Needed: the upright web of a keel that keeps a tile cutter's thin sheet bed from folding when a tile is snapped on it. Positions are from the underside of the bed sheet and from the bed's front end.

- The web stands on the centreline between two end plates, whose inner faces are at 5 and 1,175 mm.
- A separate flange 3 mm thick is joined along its lower edge. The flange must stay at least 2 mm above the floor, which is 31.8 mm below the sheet.
- At each end a support's ledge reaches 6 mm in from the end of the bed. Its top is 24.8 mm below the sheet and must not be touched.
- Load: 5.9 kN down on the bed, 97 mm from the front end of its 1,180 mm.
- The steel neighbours are welded.
- Yearly need: 4,000.

Depth does most for a keel, so I use nearly all the room. At 25.5 mm high, with the 3 mm flange below, it stays 3.3 mm off the floor.

The web's own task is shear. The end nearest the load takes 5.9 x 1,083 / 1,180 = 5.4 kN. At the web's end, where it is 23.5 mm high, 2 mm of plate sees 115 MPa if it carries everything alone. A 1 mm web would see 230 MPa, above the roughly 205 MPa at which S355 yields in shear.

S355 also welds well to the bed and the flange. The piece is a flat laser cutting, 1,170 mm long, to fill the space between the end plates. Its lower corners are cut back by 3 mm along and 2 mm up. Square corners would reach 0.7 mm below the top of the supports' ledges and foul them.

The model, in CadQuery:

```python
"""Stiffener. Lies flat; its lower corners clear the supports' ledges.

x runs along the web from its middle, 590 mm from the bed's front end; y runs up from its lower edge, 25.5 mm below the sheet.
"""

import cadquery as cq

SPAN = 1180
STIFFENER_H, STIFFENER_T = 25.5, 2  # a web under the bed sheet, from end plate to end plate
PLATE_T = 5


def both(points):
    """A half outline, followed by its mirror image on the way back."""
    return [*points, *((-x, y) for x, y in reversed(points) if x)]


half = SPAN / 2 - PLATE_T
web = (
    cq.Workplane("XY")
    .polyline(both([(half - 3, 0), (half, 2), (half, STIFFENER_H)]))
    .close()
    .extrude(STIFFENER_T)
)

result = web
```
